A pulley shaft in a prosthetic foot has a head on its far end and needs something to keep it in at the near end. There the shaft is 7.99 mm across, hardened and plain, and it ends 7.25 mm outside the frame's face. A plastic washer, 0.5 mm thick and 14 mm across, lies against that face.

The part turns with the shaft and runs on the washer with about 0.05 mm of end play, set at assembly. Side pushes are light, as rope and chain pull square to the shaft. It has to come off with a hand tool whenever the shaft is drawn. Five a year, dry indoor use.

End play has to be set by hand, which rules out a circlip in a groove: that would fix the position, and need a cut in a hardened shaft. A plain ring with a set screw can be slid up to the washer and locked anywhere.

It is turned from 7075 bar, with the bore reamed to 8 mm. The outside is 13 mm, so it stays within the washer, and the wall leaves 2.5 mm of thread for an M3 screw. That is enough for light pushes.

The length is 7.5 mm with the screw in the middle, so it bears well inside the shaft's end, and the ring stands 0.8 mm past that end and covers its edge. The face toward the washer is finished in a collet, to run true with the bore. All round edges have 0.4 mm chamfers.

The part in CadQuery (millimetres):

```python
"""Collar."""

import cadquery as cq

EDGE = 0.4
SHAFT_D = 8
COLLAR_D = 13
COLLAR_L = 7.5

collar = (
    cq.Workplane("XY")
    .circle(COLLAR_D / 2)
    .circle(SHAFT_D / 2)
    .extrude(COLLAR_L)
    .edges("%CIRCLE")
    .chamfer(EDGE)
)

screw_hole = (
    cq.Workplane("YZ", origin=(0, 0, COLLAR_L / 2))
    .circle(1.5)  # M3
    .extrude(COLLAR_D)
)

result = collar.cut(screw_hole)
```
